A powered farm-work suit rests on its wearer's left shoulder through this part, which arches from the shoulder blade to the chest over 8 mm of padding. It bears on the front of a flat brace behind the shoulder. Datum: the brace's face at the shoulder's top line, with x forward out of that face, z outward along a shoulder falling 17°, and y upward. The brace has 4.5 mm holes at (y, z) = (−71, 42) and (−88, 104). On the chest, about 200 mm forward and between z = 95 and 160, the part takes a 30 mm strap on two M4 screws 15 mm apart. Above the strap it takes a 30 mm button pod and a 20 mm microphone pod, each with an M4 thread, 32 mm apart. It carries up to 190 N, outdoors in rain. Ten are needed a year.

The part must be stiff over the shoulder yet thin under a raised arm, so I make it from 3 mm 6061-T6 sheet, cut flat, rolled and painted. Ten a year do not pay for a forming die, so every curve bends one way only.

The inside radii are 47 mm behind the shoulder and 62 mm in front. Both are over 15 times the thickness, which hard sheet accepts without cracking.

Behind the shoulder the shell is 153 mm wide to spread the load. With 190 N halfway along the 148 mm top, the back bend sees 14 N m. Its section modulus is 153 × 3²/6 = 230 mm³, so the stress is 61 MPa.

In front it narrows to a 64 mm tongue, just wide enough for the two pods side by side. It steps in by 83 mm on the neck's side and by only 6 mm at the armpit, and so leaves the neck and the middle of the chest free. The back runs 104 mm down, 16 mm past the lower brace hole. Six 4.5 mm holes take all the M4 screws.

The model, in build123d:

```python
"""Left pad, drawn as a right one and mirrored at the end.

The origin lies in the middle of the front of the suit's upright, at the height of the hip axis, with x forward, y to the wearer's left and z up.
The datum on the brace's face is at (18, 33, 572) here, and its x is turned 15 degrees toward the wearer's middle.
"""

import math
from collections import namedtuple
from build123d import *

RIGHT, LEFT = 1, -1
PITCH = {3: 0.5, 4: 0.7, 5: 0.8, 6: 1, 8: 1.25}
TAP_DRILL = {3: 2.5, 4: 3.3, 5: 4.2, 6: 5, 8: 6.8}
CLEARANCE = {3: 3.4, 4: 4.5, 5: 5.5, 6: 6.6, 8: 8.5}
SUNK_HEAD = 2.24  # ISO 10642, times the thread
DRILL_POINT = 118
LEAD_IN = 0.5
UP = (0, 0, 1)
Drilling = namedtuple("Drilling", "kind d places way depth through", defaults=[True])
Bend = namedtuple("Bend", "start end angle radius rolled", defaults=[False])  # the flange lies left of start -> end
Blank = namedtuple("Blank", "flat t bends base plane", defaults=[(), (0, 0), Plane.XY])


def grid(xs, ys):
    return [(x, y) for x in xs for y in ys]


SLIDER_T = 10
SLIDER_GAP = 1
BRACE_T, BRACE_W, BRACE_Z, BRACE_YAW, BRACE_BEND = 6, 14, 505, 15, 30
BRACE_LINE = [(BRACE_BEND + 4, 0), (72, 27, 25), (86, 48, 9), (116, 48)]  # outward, downward
BRACE_ROOT, BRACE_SCREWS = grid([11], [-16, 16]), [(53, 13.5), (108, 48)]
PAD_T = 3
PAD_TOP = 572
PAD_SLOPE = 17
PAD_OUT = 165
PAD_PATH = [(199, -96), (148, 0, 65), (0, 0, 50), (0, -104)]  # the outside, from the tongue on the chest to the shoulder blade
BUTTON_AT, MICROPHONE_AT, CHEST_SCREWS = (54, -112), (54, -144), [(10, -122), (24, -117)]
PODS_AT = {RIGHT: {"Stop button": BUTTON_AT}, LEFT: {"Release button": BUTTON_AT, "Microphone": MICROPHONE_AT}}


def corners(path, closed=False):
    """For each point of a path of (x, y[, radius]): where its rounding begins and ends, and the turn there (left is positive)."""
    spots, found = [Vector(p[0], p[1]) for p in path], []
    for k, here in enumerate(spots):
        if not closed and k in (0, len(spots) - 1):
            found.append((here, here, 0))
            continue
        come, go = (here - spots[k - 1]).normalized(), (spots[(k + 1) % len(spots)] - here).normalized()
        turn = math.atan2(come.cross(go).Z, come.dot(go))
        back = (path[k][2] if len(path[k]) > 2 else 0) * math.tan(abs(turn) / 2)
        found.append((here - come * back, here + go * back, math.degrees(turn)))
    return found


def outline(path):
    """The face inside a closed path of (x, y[, corner radius])."""
    found, edges = corners(path, closed=True), []
    for point, (a, b, _), (following, _, _) in zip(path, found, found[1:] + found[:1]):
        if (b - a).length > 1e-6:
            edges.append(Edge.make_tangent_arc(a, Vector(point[0], point[1]) - a, b))
        if (following - b).length > 1e-6:
            edges.append(Edge.make_line(b, following))
    face = Face(Wire(edges))
    return face if face.normal_at().Z > 0 else -face


def beside(path, gap):
    """An open path moved to its right by gap, its roundings with it."""
    spots, moved = [Vector(p[0], p[1]) for p in path], []
    ways = [(b - a).normalized() for a, b in zip(spots, spots[1:])]
    for point, here, come, go in zip(path, spots, ways[:1] + ways, ways + ways[-1:]):
        there = here + (come + go).cross(Vector(UP)) * (gap / (1 + come.dot(go)))
        moved.append((there.X, there.Y, *(r + gap * math.copysign(1, come.cross(go).Z) for r in point[2:])))
    return moved


def chamfered(section):
    """The points of a section of (radius, z[, chamfer]), with its chamfers cut."""
    points = []
    for k, (r, z, *size) in enumerate(section):
        for other in (section[k - 1], section[(k + 1) % len(section)]) if size else ():
            step = (Vector(other[0], other[1]) - Vector(r, z)).normalized() * size[0]
            points.append((r + step.X, z + step.Y))
        points += [] if size else [(r, z)]
    return points


def half_section(section):
    """A turned piece's half section, ready to revolve about z."""
    return Plane.XZ * outline(chamfered(section))


def drilled_depth(holes):
    """How far the drill's full diameter goes: past the thread or the reamer in a blind hole."""
    return holes.depth + (0 if holes.through else {"tap": 3 * PITCH.get(holes.d, 0), "ream": 1}.get(holes.kind, 0))


def drill_size(holes):
    return {"tap": TAP_DRILL.get(holes.d), "sunk": CLEARANCE.get(holes.d), "ream": round(holes.d - 0.2, 1)}.get(holes.kind, holes.d)


def drill(*patterns):
    """Takes hole patterns out of the piece that is being built."""
    for holes in patterns:
        r, core, deep = holes.d / 2, drill_size(holes) / 2, drilled_depth(holes)
        if holes.kind == "lead":
            wall = [(r + LEAD_IN, 0), (0, r + LEAD_IN)]
        elif holes.kind == "sunk":
            wall = [(r * SUNK_HEAD, 0), (core, r * SUNK_HEAD - core), (core, deep), (0, deep)]
        elif holes.through or holes.kind == "flat":
            wall = [(r, 0), (r, deep), (0, deep)]
        else:
            wall = [(r, 0), (r, holes.depth), *([(core, holes.depth), (core, deep)] if core < r else []), (0, deep + core / math.tan(math.radians(DRILL_POINT / 2)))]
        cutter = Solid.revolve(half_section([(0, 0), *wall]), 360, Axis.Z)
        add([Plane(place, z_dir=holes.way) * cutter for place in holes.places], mode=Mode.SUBTRACT)


def k_factor(bend, t):
    return 0.38 if bend.radius <= t else 0.43 if bend.radius <= 3 * t else 0.5


def allowance(angle, radius, t):
    return math.radians(abs(angle)) * (radius + k_factor(Bend(0, 0, angle, radius), t) * t)


def folds(blank):
    """Each bend's zone in the flat, and where the panels before and after it come to lie. Bends are listed from the base outward."""
    zones = []
    for bend in blank.bends:
        a, b = Vector(bend.start), Vector(bend.end)
        across = Vector(UP).cross(b - a).normalized() * allowance(bend.angle, bend.radius, blank.t)
        zones.append((a - across / 2, b - across / 2, across))
    strips = [Face(Wire.make_polygon([a, b, b + across, a + across])) for a, b, across in zones]
    panels = blank.flat.cut(*strips).faces() if strips else [blank.flat]
    nearest = lambda point: min(range(len(panels)), key=lambda k: panels[k].distance_to(point))
    places, hinges = {nearest(Vector(blank.base)): blank.plane.location}, []
    for bend, (a, b, across) in zip(blank.bends, zones):
        hinge = Axis(a + Vector(0, 0, blank.t + bend.radius if bend.angle > 0 else -bend.radius), b - a)
        before = places[nearest((a + b) / 2)]
        places[nearest((a + b) / 2 + across)] = before * Pos(hinge.position) * Location((0, 0, 0), hinge.direction, bend.angle) * Pos(-hinge.position - across)
        hinges.append((a, b, hinge if bend.angle > 0 else Axis(hinge.position, a - b), abs(bend.angle), before))
    return [(panels[k], place) for k, place in places.items()], hinges


def folded(blank):
    """The solid that a flat blank gives when it is bent."""
    (panels, hinges), rise = folds(blank), Vector(0, 0, blank.t)
    parts = [place * Solid.extrude(panel, rise) for panel, place in panels]
    parts += [place * Solid.revolve(Face(Wire.make_polygon([a, b, b + rise, a + rise])), angle, hinge) for a, b, hinge, angle, place in hinges]
    return parts[0].fuse(*parts[1:], tol=1e-4).clean() if hinges else parts[0]


def on_sheet(blank, point, top=True):
    """Where a point of the flat lies on the bent piece: on the upper or lower face, with z pointing out of it."""
    place = min(folds(blank)[0], key=lambda found: found[0].distance_to(Vector(point)))[1]
    return place * (Pos(*point, blank.t) if top else Pos(*point, 0) * Rot(180, 0, 0))


def sheet_holes(blank, kind, d, points, top=True):
    """A pattern that is drilled after bending, through one panel."""
    spots = [on_sheet(blank, point, top) for point in points]
    return Drilling(kind, d, [tuple(spot.position) for spot in spots], tuple(-spots[0].z_axis.direction), blank.t)


def unrolled(path, t):
    """A strip that lies on the right of a path: where its straights begin and end in the flat, and its rolled bends as (middle, angle, radius)."""
    found, straights, rolls, run = corners(path), [], [], 0
    for point, (_, start, _), (end, _, turn) in zip(path[1:], found, found[1:]):
        straights.append((run, run := run + (end - start).length))
        if turn:
            radius = point[2] - t * (turn < 0)
            rolls.append((run + allowance(turn, radius, t) / 2, turn, radius))
            run += allowance(turn, radius, t)
    return straights, rolls


def band(path, t, flat, spans, frame=Location()):
    """The blank of such a strip. The path lies in the frame's xy; spans gives the flat's two edges at each bend."""
    straights, rolls = unrolled(path, t)
    start, second = (Vector(p[:2]) for p in beside(path, t)[:2])
    plane = Plane(frame * Plane(start, x_dir=second - start, z_dir=Vector(UP).cross(second - start)).location)
    bends = [Bend((x, high), (x, low), angle, radius, True) for (x, angle, radius), (low, high) in zip(rolls, spans)]
    return Blank(flat, t, bends, (straights[0][1] / 2, 0.8 * spans[0][0] + 0.2 * spans[0][1]), plane)


def pierced(face, *patterns):
    """A flat with round holes; each pattern is (diameter, points)."""
    with BuildSketch() as flat:
        add(face)
        for d, points in patterns:
            with Locations(points):
                Circle(d / 2, mode=Mode.SUBTRACT)
    return flat.face()


def plain(blank, *holes):
    """A piece that is cut from sheet, bent and drilled."""
    with BuildPart() as piece:
        add(folded(blank))
        drill(*holes)
    return piece.part


SLIDER_FRONT = SLIDER_GAP + SLIDER_T  # ahead of the upright


def brace_blank():
    """The right one: in the flat, x runs outward and y down."""
    root, neck = 24, BRACE_LINE[0][0]
    upper, lower = beside(BRACE_LINE, BRACE_W / 2), beside(BRACE_LINE, -BRACE_W / 2)
    plan = outline([(1, -root, 3), (BRACE_BEND - 8, -root, 3), (BRACE_BEND - 4, -8), (neck, -8), *upper[1:-1], (*upper[-1], 5), (*lower[-1], 5), *lower[-2:0:-1], (neck, 8), (BRACE_BEND - 4, 8), (BRACE_BEND - 8, root, 3), (1, root, 3)])
    return Blank(pierced(plan, (CLEARANCE[5], BRACE_ROOT)), BRACE_T, [Bend((BRACE_BEND, 8), (BRACE_BEND, -8), BRACE_YAW, 3 * BRACE_T)], (11, 0), Plane((SLIDER_FRONT, 0, BRACE_Z), (0, -1, 0), (1, 0, 0)))


def brace_holes():
    return sheet_holes(brace_blank(), "plain", CLEARANCE[4], BRACE_SCREWS)


def pad_frame():
    """x forward from the brace's face, y up, z outward along the slope of the right shoulder."""
    root = on_sheet(brace_blank(), (BRACE_LINE[0][0], 0)).position
    return Pos(root.X, root.Y, PAD_TOP) * Rot(0, 0, BRACE_YAW) * Rot(90 + PAD_SLOPE, 0, 0)


def pad_blank(side=RIGHT, under=0, t=PAD_T, proud=0):
    """The shell, or a layer that lies under below its outside and stands proud of its edges; drawn on the right, with that side's holes. In the flat, y runs inward."""
    path = beside(PAD_PATH, -under - t)
    (tongue, top, back), _ = unrolled(path, t)
    out, armpit, chest, nape = -PAD_OUT - proud, 6 - PAD_OUT - proud, -95 + proud, -12 + proud
    plan = outline([(0, armpit + 10, 14), (tongue[1] - 1, armpit), (top[0] + 1, armpit), (top[1] - 1, out), (back[0] + 1, out), (back[1], out + 22, 12), (back[1], nape - 14, 12), (back[0] + 1, nape), (top[1] - 1, nape), (top[0] + 1, chest), (tongue[1] - 1, chest), (0, chest - 12, 14)])
    spots = [pad_frame().inverse() * Pos(place) for place in brace_holes().places]
    holes = [(back[1] + PAD_PATH[-1][1] - spot.position.Y, -spot.position.Z) for spot in spots] + [*PODS_AT[side].values(), *CHEST_SCREWS]
    return band(path, t, pierced(plan, (10 if under else CLEARANCE[4], holes)), [(armpit, chest), (out, nape)], pad_frame())


part = plain(pad_blank(LEFT))

result = mirror(part, Plane.XZ)
```
